This is the lower half of a toy car's body, closed round a gearbox; 100,000 a year. Measured from the middle of the cross pivot line, it meets the upper half at height 0. Four 2.3 mm tapping screws rise through the gearbox's flange, whose underside is 1.5 mm down, at 37.8 mm ahead (21.5 to each side) and 39 behind (21 to each side).

The gearbox's case, centred on the same point, is 52.2 mm wide and 67 mm long, and reaches 11.3 mm down. Pivot bosses of 26.2 mm leave both sides. Roller pins, 2 x 10 mm, lie 62 ahead and 9.5 down, and 58.8 behind and 21.4 down; the gearbox backs them against 50 N. Their rollers are 13 mm across and 5.2 mm wide over the hub. A 14.4 x 52 mm cell lies 17.7 down, centred 9 behind. Its door, 32.4 x 67.2 mm, centred 13.7 behind, hooks in at the front and has an M2.5 screw 42.2 behind.

The floor is 33.7 down, and the body tips 17 degrees nose down. Arms swing 33 mm out. The electronics need air.

The shell has to close round fixed neighbours, clear the floor and let the cell out. ABS, injection-moulded with 1.5 mm walls and drawn straight off the seam, does this in one piece.

The flat belly lies 26.6 mm down, which leaves 7.1 mm to the floor. Its front is a 30 degree ramp, so it still rises by 13 degrees when the body is tipped. The door sits in a recess with a ledge round the cell's opening, and its screw gets a boss for a brass insert, because a child's parent will open it often.

Screw heads sink into 4.9 mm wells. Notches of 1.92 mm grip the roller pins, while the gearbox takes their load. Four tongues reach 1.6 mm into the upper half and line up the seam. Five slots, 1.6 mm wide, let air in under the nose. The ring round each pivot boss ends 29 mm out, 4 mm short of the arms.

The part in build123d (millimetres):

```python
"""Lower shell."""

import math
from functools import cache
from build123d import *

WALL = 1.5
DRAFT, FINE_DRAFT = 1.0, 0.6
PLAY = 0.15  # between moulded pieces that stand still
RUN = 0.2  # on the radius, round the gearbox's pivot bosses
RIB = 1.1
SCREW_HOLE = 2.6
WELL = 4.9
WELL_BOSS = 7.4
PIN = 2  # ISO 2338
ROLLER_PIN_LENGTH = 10
S = "smooth"  # an outline passes through such a point without a corner
CABIN_Y = (-64.4, -62, -58, -52.7, -44, -35, -27, -18, -8, 2, 12, 22)
CABIN_NOSE, CABIN_TAIL, CABIN_END = -65.3, 30, 18
CABIN = {
    0: (5.0, 9.8, 12.7, 15.0, 18.1, 20.9, 22.8, 24.4, 25.0, 24.4, 22.6, 18.6),
    6: (4.9, 9.5, 12.4, 14.6, 17.8, 20.6, 22.6, 24.2, 24.9, 24.2, 22.3, 18.3),
    12: (4.6, 8.6, 11.3, 13.5, 16.7, 19.5, 21.6, 23.4, 24.3, 23.6, 21.4, 17.4),
    18: (4.0, 7.2, 9.8, 12.2, 15.3, 18.0, 19.9, 21.8, 22.7, 21.9, 19.4, 15.8),
    24: (3.0, 5.3, 7.6, 10.0, 13.0, 15.6, 17.4, 18.5, 18.7, 18.1, 16.4, 13.4),
}
FENDER = {
    9: [(-66.5, 0), (-65.7, 5.0), (-63, 9.3), (-58, 12.6), (-51, 15.2), (-43, 16.5), (-34, 16), (-26, 13), (-20, 0)],
    14: [(-66.6, 0), (-65.8, 5.4), (-63, 10.2), (-58, 13.7), (-51, 16.4), (-43, 17.7), (-34, 17), (-26, 14), (-20, 0)],
    19.5: [(-66.4, 0), (-65.6, 5.8), (-62.8, 11.0), (-57.8, 14.7), (-51, 17.3), (-43, 18.5), (-34, 17.7), (-26, 14.7), (-20, 0)],
    25: [(-64.9, 0), (-64.3, 5.8), (-61.7, 11.0), (-57.1, 14.7), (-51, 17.3), (-43, 18.7), (-34, 17.8), (-26, 15.1), (-20, 0)],
}
FENDER_SHOULDER = {
    26.7: [(-63.4, 0), (-62.8, 5.2), (-60.6, 9.6), (-56.3, 13.0), (-51, 15.4), (-43, 16.9), (-34, 16.4), (-26, 14.2), (-20, 0)],
    28.4: [(-60, 0), (-59.5, 3.8), (-58, 6.8), (-54.8, 9.3), (-50.5, 11), (-43, 12.4), (-34, 12.6), (-26, 11.4), (-20, 0)],
}
FENDER_PLAN = [(9.5, -70), (28.3, -70), (28.3, -22), (26.2, -22), (25.2, -29, S), (22.4, -37.5, S), (18.8, -46), (18.3, -50.6), (15, -56.6), (11.8, -59), (9.8, -63.6)]
FENDER_ROOM = [(12, -70), (26.8, -70), (26.8, -35), (25.8, -33.5), (20.5, -46), (20, -51), (16.3, -57.7), (13, -60.3)]
FLANK = [(-42, 0), (-40, 9), (-34, 15.6), (-25, 18.2), (-14, 19.3), (-2, 19.2), (11, 18.2), (20, 19.5), (29, 22.1), (40, 24.1), (50.4, 22.7), (57.6, 17.8), (60.8, 9.2), (61.5, 0)]
FLANK_STEPS = [(21.4, 4), (23.6, 0), (25.9, 0), (29, 3.8)]  # x, and how far it lies under the side view
FLANK_INSIDE, SIDE = 21.8, 28
DECK = [(3, 0), (5.5, 12), (11.5, 19.6), (20, 21.7), (28, 22.5), (37, 23.1), (45, 22.8), (51.4, 20.9), (56, 15.6), (58, 7.2), (58.5, 0)]
DECK_STEPS = [(9.3, 0.2), (11.2, 1.6), (11.6, 4.8), (17.3, 4.8), (17.6, 2.9), (19, 1.9), (24.5, 2.3)]
DECK_ROOM = [(8.6, 1.7), (9.8, 2.6), (10.1, 6.3), (18.8, 6.3), (19.3, 3.7), (24.2, 3.9)]
DECK_LOUVRES = [(17, 20.4, 19.7), (20.4, 24.6, 19.2), (24.6, 29, 18.8)]  # from y, to y, height of the lip
SPINE, SPINE_HEIGHT = [(5.4, 14), (5.4, 17), (3.2, 20.6), (3.3, 49.4)], 1.1
WING = [(1.3, -13.2), (3.5, -6.2, S), (6.8, -0.2, S), (10.8, 4.4, S), (14.9, 8.2, S), (19.2, 11.6, S), (23.9, 13.8), (23.9, 18.6)]
WING_HEIGHT, WING_BEVEL = 1.2, 0.6
WING_TIP = [(18.6, 16, 20), (24.2, 12.4, 17.7), (24.2, 30, 21.2), (18.6, 19.4, 19.7)]  # the facet where it runs into the rear fender
RING_R, RING_OUT, PIVOT_BOSS_R = 15.6, 29, 13.1
SHELL_SCREWS = [(s * x, y) for x, y in ((21.5, -37.8), (21, 39)) for s in (-1, 1)]
TONGUES, TONGUE = [(26.7, -48), (26.4, 47)], 1.6  # x of the wall's inside and y; width
GRILLE, GRILLE_Y, GRILLE_SLOTS, GRILLE_PITCH = (1.6, 12), -39, 5, 4  # air inlet under the nose
SLOT = 5.6
NOSE_ROLLER, TAIL_ROLLER = (-62, 9.5), (58.8, 21.4)
NOSE_SLOT_END = -54.4
TAIL_SLOT_END = 50.9
PIN_SEAT = PIN - 0.08  # the shell's notch grips the roller's pin
CHEEK, NOSE_BOSS_R, NOSE_BOSS_OUT = 6.4, 2.5, 7.4
NOSE_TIE, NOSE_TIE_AT = 15, 7.5  # a rib across the slot's end
NOSE_CHEEK = [(-66, -1), (-65.6, 6), (-63, 10.6), (-53.5, 15.3), (-53.5, -1)]
NOSE_BEAD = [(-67.1, -1), (-66.8, 7), (-64.4, 10), (-62, 12), (-54, 15.9), (-53.4, -1)]
NOSE_KNUCKLE = [(-65.5, -1), (-65.3, 7.4), (-64.8, 8.1), (-63, 8.1), (-63, -1)]
NOSE_PAD = [(7.7, -65.9), (10.4, -65.9), (10.4, -63), (7.7, -63)]
TAIL_FORK = [(45, -1), (61.8, -1), (61.2, 22.8), (60, 23.8), (48.6, 22.2), (45, 21)]
TAIL_FORK_WIDTH, EDGE_ROUND = 13.8, 0.6
CELL_LENGTH = 52
CELL_Y = 9
BELLY, DOOR_X, DOOR_FRONT, DOOR_REAR, DOOR_SCREW_Y = 26.6, 16.2, CELL_Y - 28.9, CELL_Y + 38.3, CELL_Y + 33.2
BELLY_RAMP, BELLY_TAPER, DOOR_LEAD_IN = 30, 10, 0.6
DOOR_TABS = (-6, 6)
DOOR_TAB_WIDTH = 5
DOOR_SEAT = BELLY - 2.3
DOOR_BOSS = 8
DOOR_SCREW = 2.5
KEEPER = (5.5, 0.5)
INSERT, INSERT_LENGTH = DOOR_SCREW + 1, 4  # the insert's body and its standard hole; its knurls stand 0.2 beyond and melt into the wall
DOOR_FOOT = DOOR_SEAT - 1.2
INSERT_AT = DOOR_FOOT - KEEPER[1]
EAR = 1.5


def lean(height, angle=DRAFT):
    return abs(height) * math.tan(math.radians(angle))


def both_sides(half):
    """A whole plan from its left half, which runs from the nose to the tail."""
    return [*half, *[(-p[0], *p[1:]) for p in reversed(half)]]


def rectangle(x0, x1, y0, y1):
    return [(x0, y0), (x1, y0), (x1, y1), (x0, y1)]


def outline(points, z, grow=0.0):
    """A counter-clockwise plan at the height z, moved outward by grow."""
    flat, spots = [Vector(p[0], p[1], z) for p in points], []
    for a, b, c in zip(flat[-1:] + flat, flat, flat[1:] + flat[:1]):
        m, n = ((q - p).normalized().cross(Vector(0, 0, 1)) for p, q in ((a, b), (b, c)))
        spots.append(b + (m + n) * (grow / max(1 + m.dot(n), 0.4)))
    corners, edges = [k for k, p in enumerate(points) if len(p) == 2], []
    for i, j in zip(corners, corners[1:] + [corners[0] + len(points)]):
        run = [spots[k % len(spots)] for k in range(i, j + 1)]
        edges.append(Edge.make_line(*run) if len(run) == 2 else Edge.make_spline(run))
    return Wire(edges)


def block(points, z0, z1, grow=0.0, draft=DRAFT):
    """A plan drawn from z0 to z1; it narrows toward z1 by the draft."""
    return Solid.make_loft([outline(points, z0, grow), outline(points, z1, grow - lean(z1 - z0, draft))], ruled=True)


def fin(points, x0, x1, draft=DRAFT):
    """A side view (y, z) drawn from x0 to x1; both sides lean in as they rise from z = 0."""
    sides = [Wire.make_polygon([(x + way * z * lean(1, draft), y, z) for y, z in points]) for x, way in ((x0, 1), (x1, -1))]
    return Solid.make_loft(sides, ruled=True)


def rounded(shape):
    """A fin whose edges above the seam are rounded along both its sides."""
    return shape.fillet(EDGE_ROUND, [edge for edge in shape.edges() if edge.center().Z > 0 and abs((edge % 0.5).X) < 0.5])


def barrel(r, x0, x1, y=0.0, z=0.0):
    """A cylinder along x."""
    return Solid.make_cylinder(r, x1 - x0, Plane((x0, y, z), x_dir=(0, 0, -1), z_dir=(1, 0, 0)))


def pair(shape):
    """A feature of the left side, with its mirror image."""
    return [shape, shape.mirror(Plane.YZ)]


class Post(BasePartObject):
    """A round boss or hole, d across at z0, that narrows toward z1 by the draft."""

    def __init__(self, d, z0, z1, draft=FINE_DRAFT, mode=Mode.ADD):
        plane = Plane((0, 0, z0), x_dir=(1, 0, 0), z_dir=(0, 0, z1 - z0))
        tip = d / 2 - lean(z1 - z0, draft)
        solid = Solid.make_cone(d / 2, tip, abs(z1 - z0), plane) if draft else Solid.make_cylinder(d / 2, abs(z1 - z0), plane)
        super().__init__(solid, mode=mode)


class Bore(Post):
    """A hole, d across at z0, that runs to z1 and has a lead-in at z0."""

    def __init__(self, d, z0, z1, draft=0.0, lead=0.3):
        super().__init__(d, z0, z1, draft, Mode.SUBTRACT)
        Post(d + 2 * lead, z0, z0 + math.copysign(lead + 0.1, z1 - z0), 45, Mode.SUBTRACT)


def side_view(x, points, inset=0.0, like=None):
    """A side view at x, moved inward by inset and closed below the seam."""
    raw = [Vector(x, y, z or -2) for y, z in points]
    up, down = (Vector(0, lean(1, 2.5), way).normalized() for way in (1, -1))
    ways = [up, *[(b - a).normalized() + (c - b).normalized() for a, b, c in zip(raw, raw[1:], raw[2:])], down]
    spots = [p + way.normalized().cross(Vector(1, 0, 0)) * inset for p, way in zip(raw, ways)]
    spots[0], spots[-1] = (Vector(x, p.Y, -2) for p in (spots[0], spots[-1]))
    guide, steps = [Vector(y, z or -2) for y, z in like or points], [0.0]
    for a, b in zip(guide, guide[1:]):
        steps.append(steps[-1] + (b - a).length)
    return Wire([Edge.make_spline(spots, [up, down], parameters=steps, scale=False), Edge.make_line(spots[-1], spots[0])])


@cache
def cabin(inset):
    rows = {x: [(CABIN_NOSE, 0), *zip(CABIN_Y, heights), (CABIN_TAIL, 0)] for x, heights in CABIN.items()}
    stations = sorted({s * x for x in rows for s in (-1, 1)})
    return Solid.make_loft([side_view(x, rows[abs(x)], inset * (1 + abs(x) / 200), rows[12]) for x in stations])


@cache
def fender_crown(inset):
    return Solid.make_loft([side_view(x, row, inset, FENDER[25]) for x, row in FENDER.items()])


def fender(inset):
    rows = {25: FENDER[25], **FENDER_SHOULDER}
    shoulder = Solid.make_loft([side_view(x, row, inset * (1 + (x - 25) / 3), FENDER[25]) for x, row in rows.items()])
    return fender_crown(inset) + shoulder


def strips(view, steps):
    """Lengthwise strips that follow one side view, each at its own depth."""
    return Solid.make_loft([side_view(x, view, inset) for x, inset in steps], ruled=True)


def roller_slots():
    return [block(rectangle(-SLOT / 2, SLOT / 2, y0, y1), -1, 30, draft=-FINE_DRAFT) for y0, y1 in ((-75, NOSE_SLOT_END), (TAIL_SLOT_END, 70))]


def wing():
    """It follows the cabin's crown; its two swept edges are bevelled."""
    crown = cabin(-WING_HEIGHT) & block(rectangle(-30, 30, -20, 21), 12, 30)
    body = (crown & block(both_sides(WING), 15, 30, 0.2, 2)).solid()
    swept = body.faces().sort_by(Axis.Z)[-1].edges().sort_by(SortBy.LENGTH).filter_by(lambda edge: abs(edge.center().X) > 1)[-2:]
    return body.chamfer(WING_BEVEL, None, swept)


def nose_boss():
    """Round over the roller's pin, and drawn down into the nose."""
    (y, z), r = NOSE_ROLLER, NOSE_BOSS_R
    foot = r + lean(z + 1, 2)
    side = lambda x, way: Wire([
        Edge.make_line((x + way * lean(z + 1), y - foot, -1), (x, y - r, z)), Edge.make_three_point_arc((x, y - r, z), (x - way * lean(r), y, z + r), (x, y + r, z)),
        Edge.make_line((x, y + r, z), (x + way * lean(z + 1), y + foot, -1)), Edge.make_line((x + way * lean(z + 1), y + foot, -1), (x + way * lean(z + 1), y - foot, -1))])
    return Solid.make_loft([side(way * NOSE_BOSS_OUT, way) for way in (-1, 1)], ruled=True)


@cache
def hull():
    """The outside that both shells share, standing on the seam."""
    with BuildPart() as skin:
        add(cabin(0) & block(rectangle(-30, 30, -80, CABIN_END), -3, 30))
        add(strips(DECK, sorted(both_sides(DECK_STEPS))))
        add(pair(strips(FLANK, FLANK_STEPS) & block(rectangle(FLANK_INSIDE, SIDE, -50, 70), -3, 30)))
        add(pair(fender(0) & block(FENDER_PLAN, -3, 30)))
        # Wing across the cabin's back, and the spine that runs from it to the tail
        add(wing())
        facet = [Wire.make_polygon([(x, y, z) for x, y, z in edge] + [(x, y, 16) for x, y, z in edge[::-1]]) for edge in (WING_TIP[::3], WING_TIP[1:3])]
        add(pair(Solid.make_loft(facet, ruled=True)))
        add(strips(DECK, [(-8, -SPINE_HEIGHT), (8, -SPINE_HEIGHT)]) & block(both_sides(SPINE), 19, 30, 0.2, 4))
        for y0, y1, lip in DECK_LOUVRES:
            add(pair(fin([(y0 - 1, 15), (y1 + 0.2, 15), (y1, lip), (y0 - 1, lip - 0.9)], 10.5, 18.4, 0)))
        # Forks of the rollers
        add(rounded(fin(TAIL_FORK, -TAIL_FORK_WIDTH / 2, TAIL_FORK_WIDTH / 2)))
        add(fin(NOSE_CHEEK, -CHEEK + 0.3, CHEEK - 0.3))
        add(pair(rounded(fin(NOSE_BEAD, CHEEK - 1.7, CHEEK + 0.2))))
        add(fin(NOSE_KNUCKLE, -CHEEK + 1, CHEEK - 1))
        add(nose_boss())
        add(pair(block(NOSE_PAD, -1, 3, draft=4)))
        # Ring round the pivot
        bead = [(SIDE - 1.2, 12), (RING_OUT, 12), (RING_OUT, RING_R - 1.7), (RING_OUT - 0.4, RING_R - 0.7, S), (SIDE - 1.2, RING_R + 0.2)]
        add(pair(Solid.revolve(Face(outline(bead, 0)), 180, Axis.X)))
        split(bisect_by=Plane.XY)
        add(roller_slots(), mode=Mode.SUBTRACT)
    return skin.part


def pin_seat(y, z):
    """The notch into which a roller's pin is pressed, with a lead-in and room for the gearbox's post under it."""
    out, r, half = math.copysign(1, y), PIN_SEAT / 2, ROLLER_PIN_LENGTH / 2 + PLAY
    throat = [(r, z), (r, z - 0.7), (r + 0.2, z - 1.3)]
    view = [(y + out * (r + 0.2 + lean(z, FINE_DRAFT)), -1), *[(y + out * u, v) for u, v in throat[::-1]], *[(y - out * u, v) for u, v in throat], (y - out * 7, -1)]
    return fin(view, -half - lean(z, FINE_DRAFT), half + lean(z, FINE_DRAFT), FINE_DRAFT) + barrel(r, -half, half, y, z)


@cache
def hull_room():
    # The inside that both shells share
    with BuildPart() as room:
        add(cabin(WALL + 0.1) & block(rectangle(-30, 30, -80, CABIN_END - WALL), -3, 30))
        add(strips(DECK, sorted(both_sides(DECK_ROOM))))
        flank = strips(FLANK, [(22.6, 4.4), (24.2, WALL), (25.4, WALL), (28, 4.9)])
        add(pair(flank & block(rectangle(FLANK_INSIDE + WALL, SIDE - WALL, -50, 70), -3, 30)))
        add(pair(fender(WALL) & block(FENDER_ROOM, -3, 30)))
        add(fin([(44, -1), (60.4, -1), (60.1, 12), (56.8, 21.6), (48, 20.4), (44, 19)], -TAIL_FORK_WIDTH / 2 + 1.4, TAIL_FORK_WIDTH / 2 - 1.4))
        add([pin_seat(*NOSE_ROLLER), pin_seat(*TAIL_ROLLER)])
        add(block(rectangle(-NOSE_TIE, NOSE_TIE, NOSE_SLOT_END - 0.3, NOSE_SLOT_END + RIB), NOSE_TIE_AT, 20, draft=-FINE_DRAFT), mode=Mode.SUBTRACT)
        add(pair(barrel(PIVOT_BOSS_R + RUN, 21, RING_OUT + 1)))
        split(bisect_by=Plane.XY.offset(-0.5))
    return room.part


def plinth(inset, top):
    """The flat belly round the battery door."""
    plan = Face(outline(rectangle(-DOOR_X - 1.6, DOOR_X + 1.6, DOOR_FRONT - 4, DOOR_REAR + 1.8), top, lean(BELLY - top, BELLY_TAPER) - inset))
    return Solid.extrude_taper(plan.fillet_2d(4.4 - inset, plan.vertices()), (0, 0, 13 - top), -BELLY_TAPER)


@cache
def lower_outside():
    # The lower shell lies belly up
    with BuildPart() as skin:
        add(hull())
        # The belly's front is a ramp, which still rises when the car runs nose down
        ramp = Plane((0, DOOR_FRONT - 0.8, BELLY), x_dir=(1, 0, 0), z_dir=(0, -lean(1, BELLY_RAMP), 1))
        add(plinth(0, BELLY).split(ramp, Keep.BOTTOM))
        with Locations((0, GRILLE_Y)), GridLocations(GRILLE_PITCH, 0, GRILLE_SLOTS, 1):
            add(block(rectangle(-GRILLE[0] / 2, GRILLE[0] / 2, -GRILLE[1] / 2, GRILLE[1] / 2), 15, BELLY, draft=-DRAFT), mode=Mode.SUBTRACT)
        with BuildSketch(Plane.XY.offset(BELLY - WALL)):
            with Locations((0, (DOOR_FRONT + DOOR_REAR) / 2)):
                RectangleRounded(2 * DOOR_X + 2 * PLAY, DOOR_REAR - DOOR_FRONT + 2 * PLAY, 2.8)
        extrude(amount=3, taper=-DRAFT, mode=Mode.SUBTRACT)
        with BuildSketch(Plane.XY.offset(BELLY - 2 * WALL - 0.5)):
            with Locations((0, CELL_Y + 0.3)):
                RectangleRounded(2 * DOOR_X - 2.4, CELL_LENGTH + 2.6, 2)
            with Locations([(x, DOOR_FRONT + 1.5) for x in DOOR_TABS]):
                Rectangle(DOOR_TAB_WIDTH + 0.6, 3 + 2 * PLAY)
        extrude(amount=2.5, mode=Mode.SUBTRACT)
        with Locations((0, DOOR_SCREW_Y)):
            Post(DOOR_BOSS + 2 * PLAY, INSERT_AT, BELLY, -1, Mode.SUBTRACT)
            Post(DOOR_BOSS + 2 * PLAY + 2 * DOOR_LEAD_IN, BELLY - WALL, BELLY - WALL - DOOR_LEAD_IN - 0.1, 45, Mode.SUBTRACT)
            Bore(INSERT - 0.06, INSERT_AT, INSERT_AT - INSERT_LENGTH - 1.5)
        with Locations(SHELL_SCREWS):
            Post(WELL, EAR + WALL, 28, -FINE_DRAFT, Mode.SUBTRACT)
            Post(SCREW_HOLE, EAR - 0.2, 4, 0, Mode.SUBTRACT)
    return skin.part


def tongues():
    # The ends of four ribs, which reach into the upper shell and line up the seam
    section = [(-0.3, -1.6), (-0.1, -0.4), (-0.1, 0.5), (-1.15, 0.5), (-1.1, -1.6)]
    return [piece for x, y in TONGUES for piece in pair(Solid.extrude(Face(Wire.make_polygon([(x + u, y - TONGUE / 2, z) for u, z in section])), (0, TONGUE, 0)))]


@cache
def lower_inside():
    with BuildPart() as room:
        add(hull_room())
        add(plinth(WALL, BELLY - 2 * WALL))
        add(pair(strips(DECK, [(17, 3.6), (20, 3.8)]) & block(rectangle(16, 21, 0, DOOR_REAR), 5, 30)))
        for x, y in TONGUES:
            add(pair(block(rectangle(x - 1.2, x + 1, y - TONGUE / 2, y + TONGUE / 2), -1, 30, draft=-FINE_DRAFT)), mode=Mode.SUBTRACT)
        with Locations((0, DOOR_SCREW_Y)):
            Post(DOOR_BOSS + 2.4, INSERT_AT - 1.3, BELLY, -1, Mode.SUBTRACT)
            Post(2 * INSERT, INSERT_AT - INSERT_LENGTH - 2.6, BELLY, -FINE_DRAFT, Mode.SUBTRACT)
        with Locations(SHELL_SCREWS):
            Post(WELL_BOSS, EAR, 26, -FINE_DRAFT, Mode.SUBTRACT)
    return room.part


with BuildPart() as shell:
    add(lower_outside())
    add(lower_inside(), mode=Mode.SUBTRACT)
    add(tongues())

result = shell.part
```
